Under one long edge of half an extension table, this apron runs from the seam, where the top parts, to a leg whose face is 718.5 mm away. The 25 mm oak top above it must be held down, yet swells and shrinks along the apron by 1.1 % each way, and the apron may never hold the seam open. Its inner face lies 21.5 mm outward of the leg's axis and its outer face stays inside the leg's, at 47.5 mm; the leg is clamped on its end with 1,400 N. A brace is screwed to the inner face at 45° toward the leg, 42.7 mm from the apron's leg end, by three 4 mm screws at 13, 33 and 53 mm below the top that go 19 mm in. A year's output is 600, for indoor use.

The seam and the moving top decide the layout. One screw, 360 mm from the seam, is fixed. From there the seam edge can shrink back 360 × 0.011 = 3.96 mm, so I stop the apron 4 mm short of it.

The screws at 50 and 595 mm slide. They need 3.4 and 2.6 mm each way and have 3.5 and 3. Their pockets are widened to 19 and 18 mm so that the heads can move too; the fixed one is 12 mm wide.

Screws straight up through the full depth would have to be over 90 mm long. Pockets slanted at 25° from the inner face take 4.8 × 32 mm screws, with 14 mm of wood under the head and 16 mm of depth in the top.

The blank is 21 × 90 mm maple strip, 714.5 mm long, routed on an angle plate and painted outside. Three 2.8 mm holes take the brace's screws.

The model, in CadQuery:

```python
"""Side apron LH, drawn upside down: x = 0 is the seam, with the leg toward -x; y runs outward from the inner face,
and z from the underside of the top toward the feet."""

from math import ceil, cos, radians, sin, sqrt, tan
import cadquery as cq

LENGTH = 1727
BRACE_SCREW = (4, 35, 2.8)
MOVEMENT = 0.011  # the oak swells or shrinks by this share with 3 points of moisture
SHANK_HOLE = 5
SLOT_L = 13


def sliding(*places):
    """Each screw's place and its give: how far it can slide each way, rounded up to half a millimetre. The second is fixed."""
    return [(x, ceil(2 * MOVEMENT * abs(x - places[1])) / 2) for x in places]


LEG_W = 95
LEG_SETBACK = 50
LEG_X = (LENGTH - LEG_W) / 2 - LEG_SETBACK
STRIP_T, EASE = 21, 2
APRON_H, REVEAL, APRON_GAP = 90, 5, 4
APRON_IN = LEG_W / 2 - REVEAL - STRIP_T  # from a leg's axis out to the apron's inner face
SIDE_END = LEG_X - LEG_W / 2
POCKET_D, SLANT, SEAM_POCKET, FIXED_POCKET = 12, 25, 50, 360  # pockets are widened by their screws' give
RUN_OUT = 12  # the long pockets by the seam leave the face at this angle; their ends are round
POCKET_SEAT, POCKET_EXIT = 14, 12  # wood under the head, and from the inner face to where the screw leaves
SIDE_POCKETS = sliding(SEAM_POCKET, FIXED_POCKET, 595)
BRACE_L = 190
BRACE_SCREW_IN = 16
BRACE_SCREW_Z = (13, 33, 53)
BRACE_PILOT_DEPTH = BRACE_SCREW[1] - BRACE_SCREW_IN + 1


def pocket(x):
    """Where a pocket screw leaves its apron; z runs up the screw."""
    return cq.Location((x, POCKET_EXIT, 0), (1, 0, 0), SLANT)


def pocket_lean(x):
    """How much flatter than its screw a pocket runs out."""
    return SLANT - RUN_OUT if abs(x) == SEAM_POCKET else 0


def handed(screws, hand):
    return [(hand * x, give) for x, give in screws]


def brace_pilots(end):
    """The plane on which a brace's screws enter the apron that ends on a leg at x = end; its x runs up the apron."""
    hand = 1 if end > 0 else -1
    x = end + hand * (LEG_W / 2 + APRON_IN - (BRACE_L / 2 - BRACE_SCREW_IN) * sqrt(2))
    return cq.Plane(origin=(x, 0, 0), xDir=(0, 0, 1), normal=(-hand, -1, 0))


def strip(x0, x1, thick, high, y=0):
    """Planed strip with eased edges, standing on z = 0, with one face at y."""
    return (
        cq.Workplane()
        .box(x1 - x0, thick, high, centered=False)
        .edges("|X")
        .fillet(EASE)
        .translate((x0, y, 0))
    )


def slot(length, width, z=0):
    """Outline of a slot along x at height z, or of a round hole if it is no longer than wide."""
    plane = cq.Workplane(origin=(0, 0, z))
    return plane.slot2D(length, width) if length > width else plane.circle(width / 2)


def fanned(outline, seat, high, lean):
    """A slot's outline run both straight up and leaning toward +y; the two runs meet on the plane midway between them."""
    run = cq.Vector(0, high * sin(radians(lean)), high * cos(radians(lean)))
    straight = cq.Workplane(obj=cq.Solid.extrudeLinear(outline, [], cq.Vector(0, 0, high)))
    leaning = cq.Workplane(obj=cq.Solid.extrudeLinear(outline, [], run))
    rise = high / 2
    mid = rise * tan(radians(lean)) / 2
    seam = [(-mid, seat - rise), (mid, seat + rise)]
    below = (
        cq.Workplane("YZ")
        .polyline(seam + [(-high, seat + rise), (-high, seat - rise)])
        .close()
        .extrude(high, both=True)
    )
    above = (
        cq.Workplane("YZ")
        .polyline(seam + [(high, seat + 2 * high), (high, seat - rise)])
        .close()
        .extrude(high, both=True)
    )
    return straight.intersect(below).union(leaning.intersect(above), glue=True, tol=1e-4)


def screw_way(head, seat, give, high, lean=0):
    """The room in which a screw slides along x: a slot, and from its seat on a wider one, which may also fan out toward +y."""
    length = max(SLOT_L, SHANK_HOLE + 2 * give) if give else SHANK_HOLE
    way = slot(length, SHANK_HOLE).extrude(seat, both=True)
    room = slot(head + 2 * give, head, seat)
    return way.union(fanned(room.val(), seat, high, lean) if lean else room.extrude(high))


def apron(x0, x1, pockets, leg_ends):
    part = strip(x0, x1, STRIP_T, APRON_H)
    for x, give in pockets:
        way = screw_way(POCKET_D, POCKET_SEAT, give, APRON_H, pocket_lean(x))
        part = part.cut(cq.Workplane(obj=way.val().moved(pocket(x))))
    for end in leg_ends:
        lead = BRACE_SCREW[2]  # the slanted pilots start this far outside the face, to open it fully
        part = (
            part.copyWorkplane(cq.Workplane(brace_pilots(end)).workplane(offset=lead))
            .pushPoints([(z, 0) for z in BRACE_SCREW_Z])
            .hole(BRACE_SCREW[2], BRACE_PILOT_DEPTH + lead)
        )
    return part


hand = -1

result = apron(*sorted((hand * APRON_GAP, hand * SIDE_END)), handed(SIDE_POCKETS, hand), [hand * SIDE_END])
```
